With its strap slack, a J-shaped hook would fall off the 20 mm tube that it hangs on. Something must keep it there with a few newtons, yet let a gloved hand press it on and pull it off many times a day. The hook's flat plate has its inner face 12.6 mm from the tube's centre, and its tongue curls away from the strap at 11.7 mm inside radius. A stud's 3 mm tail stands 20 degrees round that curl, with a 5 mm shoulder to clamp under. The hook leaves the tube 38 degrees round from the plate's normal, away from the strap. There is room for 18 mm below the plate and 18 mm from the tube's centre toward the strap. Dirt and water get in. 12,000 a year.

The tongue already closes one side of the tube, so a leaf on the strap's side completes the grip. It is stamped and formed from 0.4 mm hard 301 strip, which springs and resists rust.

- **Fixing:** a 3.1 mm hole for the stud's tail. The leaf runs on to 45 degrees round the tongue's curl, and that curved tail keeps it from turning on its single fixing.
- **Spring:** after a short foot flat on the plate, it is set off by 10 degrees so the 5.5 mm arm can flex. A bow of 6.5 mm radius then reaches past the tube's widest point, seen along the way off. The program draws the leaf as it sits on the tube, with the bow at 110 degrees; it must be formed 6 degrees further, to 116, or it will hold more weakly than I expect.
- **Lip:** flared at 2.5 mm radius, so it rides over the tube when pressed on.
- **Taper:** 12 mm wide at the plate and 4 mm at 15 mm depth, following the bending moment, so the strain is spread along the leaf.

I expect it to hold with 5 to 7 N, to be tested with gloves.

CAD program (CadQuery, mm):

```python
"""Keeper, as it sits on the tube; free, its bow is bent 6 degrees further.

The origin is on the plate's inner face, 12.6 straight above the tube's centre: x toward the strap, y away from the tube, z across the leaf's width.
"""

import math
import cadquery as cq

TUBE_D = 20
PLATE_T = 2
TONGUE_R = 11.7
STUD_AT = 20
STUD_D, RIVET_PLAY = 3, 0.1  # its tail, which rivets the keeper to the plate
KEEPER_T, KEEPER_W, KEEPER_TIP_W, KEEPER_DEEP = 0.4, 12, 4, 15
KEEPER_TAIL, KEEPER_TAIL_END = 45, 0.7  # degrees into the tongue's curl, which keep it from turning on the stud, and a straight end
KEEPER_FOOT, KEEPER_SET, KEEPER_ARM = 0.6, (10, 3), 5.5  # flat on the plate, then set off it, so that the arm can spring
KEEPER_BOW, KEEPER_LIP, KEEPER_LEAD = (110, 6.5), (95, 2.5), 2.5  # past the tube's crown, and flared as a lead-in


def sin(degrees):
    return math.sin(math.radians(degrees))


def cos(degrees):
    return math.cos(math.radians(degrees))


def curl(angle, inside=0):
    """That far round the tongue's back, or inside it, with the plane's normal pointing away from the tube."""
    r = TONGUE_R - inside
    return cq.Plane(
        origin=(-r * sin(angle), r * cos(angle) - TONGUE_R, 0),
        xDir=(cos(angle), sin(angle), 0),
        normal=(-sin(angle), cos(angle), 0),
    )


def keeper_path():
    """The keeper's middle line, from its tail in the tongue's curl to its lip: start, heading and path."""
    start = curl(KEEPER_TAIL, KEEPER_T / 2).toWorldCoords((-KEEPER_TAIL_END, 0, 0))
    tail = (KEEPER_TAIL, TONGUE_R - KEEPER_T / 2)
    return (start.x, start.y), KEEPER_TAIL, [*backward([KEEPER_BOW, KEEPER_ARM, KEEPER_SET, KEEPER_FOOT, tail, KEEPER_TAIL_END]), KEEPER_LIP, KEEPER_LEAD]


def keeper_width(depth):
    """It narrows with its depth below the plate, as its bending moment does."""
    return KEEPER_W - (KEEPER_W - KEEPER_TIP_W) * depth / KEEPER_DEEP


def backward(path):
    return [(-move[0], move[1]) if isinstance(move, tuple) else move for move in path[::-1]]


def band(start, heading, moves, thick, wide):
    """A band that stands upright along a path, which begins with a straight."""
    outline = cq.Workplane("XY").moveTo(
        start[0] - thick / 2 * sin(heading), start[1] + thick / 2 * cos(heading)
    )
    # out along the left side, across the end, and back along the other side
    for side in (moves, backward(moves)):
        for move in side:
            if isinstance(move, tuple):
                turn, radius = move
                radius -= math.copysign(thick / 2, turn)
                chord, way = 2 * radius * sin(abs(turn) / 2), heading + turn / 2
                outline = outline.tangentArcPoint((chord * cos(way), chord * sin(way)))
                heading += turn
            else:
                outline = outline.polarLine(move, heading)
        if side is moves:
            outline = outline.polarLine(thick, heading - 90)
            heading -= 180
    return outline.close().extrude(wide / 2, both=True)


half = [(-depth, keeper_width(depth) / 2) for depth in (-1, TUBE_D)]
taper = (
    cq.Workplane("YZ")
    .polyline([(y, -z) for y, z in half[::-1]] + half)
    .close()
    .extrude(TUBE_D, both=True)
)
rivet_hole = (
    cq.Workplane(curl(STUD_AT, -PLATE_T))
    .circle((STUD_D + RIVET_PLAY) / 2)
    .extrude(-2 * PLATE_T)
)

result = band(*keeper_path(), KEEPER_T, KEEPER_W + 1).intersect(taper).cut(rivet_hole)
```
